An aileron servo sits in the right wing of a drone on a screwed cover, and the 0.7 mm lower skin needs a frame to which that cover can be fixed. From the opening's centre: the skin's cut-out is 62 mm along the span by 70 mm along the chord. The cover fills it with 0.3 mm to spare all round, is 1.2 mm thick and must lie flush with the outside of the skin. Four 2.2 mm tapping screws, 9.5 mm long, stand at ±27 and ±31 mm, square to the surface. Servo and arm pass through a clear space of 46 x 54 mm. The servo's peak of 2 N m on a 20 mm arm pulls with 100 N along the chord, about 9 mm below the cover, and all of it returns through the screws. Needed: 240 a year.

Two levels solve the flush fit. An outer band, 4.8 mm wide and just under 2 mm thick, is glued to the inside of the skin round the cut-out. Inside it a ledge lies 0.5 mm deeper than the skin's inner face, so that a 1.2 mm cover on a 0.7 mm skin ends level. The ledge is 2 mm thick and stops at the 46 x 54 mm that the servo needs.

A 100 N pull averages 25 N of shear a screw, and its 9 mm offset adds 100 x 9 / 62 / 2 = 7 N of pull-out on each of one pair. Two millimetres of ledge would hold few threads, so each corner has a 6 mm post as deep as the screw is long, with a 1.8 mm pilot hole. The posts stand square to the local surface, which curves, so the heads seat flat.

The frame follows the wing's curve on both faces. I sinter it from PA12, which takes tapping screws well, and leave it unpainted since it is covered.

The model, in FreeCAD:

```python
"""Right aileron servo frame.

The origin lies on the aileron's hinge line, at the horn that the servo pulls: X runs inboard along the hinge, Y aft, Z up.
The opening's centre is at X 15, Y -56. The frame is drawn for the left wing and mirrored at the end.
"""

import math
import FreeCAD as App
import Part
from FreeCAD import Vector

BOND = 0.13  # glue line under a formed skin
SEAM = 0.08  # each half stops this short of its parting


class WING:
    root, tip = 130, 1957
    lead, trail = (0, 0.056), (450, -0.061)
    rake = (1680, 208, 4)
    thick, camber = 0.115, 0.04


SKIN = 0.7


class AILERON:
    panel = WING
    start, chord, height, horn = 986.5, 75, 7.3, 417


SERVO_AHEAD = 65
BAY_OPENING = (-38, 8, -SERVO_AHEAD - 18, -SERVO_AHEAD + 36)  # along and across the hinge, from the horn
COVER_LAP, COVER_THICK, FRAME_LAP, FRAME_DEPTH, TAPPING = 8, 1.2, 5, 2.5, 9.5


def rod(diameter, a, b):
    return Part.makeCylinder(diameter / 2, (b - a).Length, a, b - a)


def spline(points):
    curve = Part.BSplineCurve()
    curve.interpolate(Points=points, Parameters=[float(k) for k in range(len(points))])
    return curve.toShape()


def closed(points, *corners):
    """A wire of the curve through the points and straight lines from its end, through the corners, back to its start."""
    lines = Part.makePolygon([points[-1], *corners, points[0]])
    return Part.Wire([spline(points), *lines.Edges])


def lead(panel, x):
    start, back, power = panel.rake
    return panel.lead[0] + panel.lead[1] * (x - panel.root) + back * (max(x - start, 0) / (panel.tip - start)) ** power


def trail(panel, x):
    return panel.trail[0] + panel.trail[1] * (x - panel.root)


def foil(panel, u, side):
    """Height of the upper (1) or lower (-1) side over the chord, at u along it; both as parts of the chord."""
    thick = 5 * panel.thick * (0.2969 * math.sqrt(u) - 0.126 * u - 0.3516 * u**2 + 0.2843 * u**3 - 0.1036 * u**4)
    return 4 * panel.camber * u * (1 - u) * (1.2 - u / 2) + side * thick


def foil_side(panel, x, side, out=SKIN, count=16, end=1.0):
    """One side of the section at x, from nose to tail, so far outside the skin's inner face."""
    swept = math.hypot(1, lead(panel, x + 0.5) - lead(panel, x - 0.5))
    nose = lead(panel, x) + SKIN * swept
    chord, points = trail(panel, x) - nose, []
    for k in range(count + 1):
        u = end * (k / count) ** 2
        rise = (foil(panel, u + 1e-4, side) - foil(panel, u, side)) / 1e-4
        normal = Vector(0, -1, 0) if k == 0 else Vector(0, -side * rise, side).normalize()
        lift = side * SEAM * u
        points.append(Vector(x, nose + u * chord + out * normal.y * (swept if normal.y < 0 else 0), chord * foil(panel, u, side) + lift + out * normal.z))
    return points


def skin_height(panel, x, y, side, out=0.0):
    points = foil_side(panel, x, side, out, 120)
    a, b = next((a, b) for a, b in zip(points, points[1:]) if a.y <= y <= b.y)
    return a.z + (b.z - a.z) * (y - a.y) / (b.y - a.y)


def hinge_place(surface):
    """On the hinge line's inner end, in the panel's plane: X along the hinge, Y aft."""
    panel, sweep = surface.panel, math.atan(surface.panel.trail[1])
    origin = Vector(surface.start, trail(panel, surface.start) - surface.chord / math.cos(sweep), surface.height)
    return App.Placement(origin, App.Rotation(Vector(0, 0, 1), math.degrees(sweep)))


def horn_place(surface):
    return hinge_place(surface) * App.Placement(Vector(surface.horn, 0, 0), App.Rotation())


def bay_prism(grow):
    """Stands across a servo bay, in the horn's place."""
    x0, x1, y0, y1 = BAY_OPENING
    box = Part.makeBox(x1 - x0 + 2 * grow, y1 - y0 + 2 * grow, 40, Vector(x0 - grow, y0 - grow, -40))
    upright = [e for e in box.Edges if e.BoundBox.ZLength > 39]
    return box.makeFillet(max(grow - 3, 1), upright)


def over_skin(surface, out):
    """The room above the lower skin round a servo bay, in the horn's place."""
    place = horn_place(surface)
    x = place.Base.x
    sides = [foil_side(surface.panel, at, -1, out, 32, 0.85)[10:] for at in (x - 70, x + 40)]
    wires = [closed(s, Vector(s[-1].x, s[-1].y, 30), Vector(s[0].x, s[0].y, 30)) for s in sides]
    return Part.makeLoft(wires, True, True).transformed(place.inverse().toMatrix())


def cover_screws(surface):
    """Points on the cover's outer face, in the horn's place, each with the direction pointing out."""
    x0, x1, y0, y1 = BAY_OPENING
    place, lap = horn_place(surface), COVER_LAP / 2

    def under(x, y):
        p = place.multVec(Vector(x, y, 0))
        return Vector(x, y, skin_height(surface.panel, p.x, p.y, -1, SKIN) - surface.height)

    screws = []
    for x in (x0 - lap, x1 + lap):
        for y in (y0 - lap, y1 + lap):
            p = under(x, y)
            screws.append((p, (under(x, y + 1) - p).cross(under(x + 1, y) - p).normalize()))
    return screws


def servo_frame(surface):
    """Glued inside the skin; takes the cover's screws."""
    screws = cover_screws(surface)
    frame = over_skin(surface, -BOND).common(bay_prism(COVER_LAP + FRAME_LAP))
    frame = frame.cut(over_skin(surface, -2)).cut(bay_prism(COVER_LAP + 0.2))
    ledge = over_skin(surface, SKIN - COVER_THICK).common(bay_prism(COVER_LAP + 1))
    frame = frame.fuse(ledge.cut(over_skin(surface, -FRAME_DEPTH))).removeSplitter()
    frame = frame.fuse([rod(6, p - out * 2, p - out * TAPPING) for p, out in screws]).removeSplitter()
    return frame.cut([bay_prism(0), *(rod(1.8, p, p - out * TAPPING) for p, out in screws)])


def make_left_aileron_servo_frame():
    return servo_frame(AILERON)


shape = make_left_aileron_servo_frame()

result = shape.mirror(Vector(0, 0, 0), Vector(1, 0, 0))
Part.show(result)
```
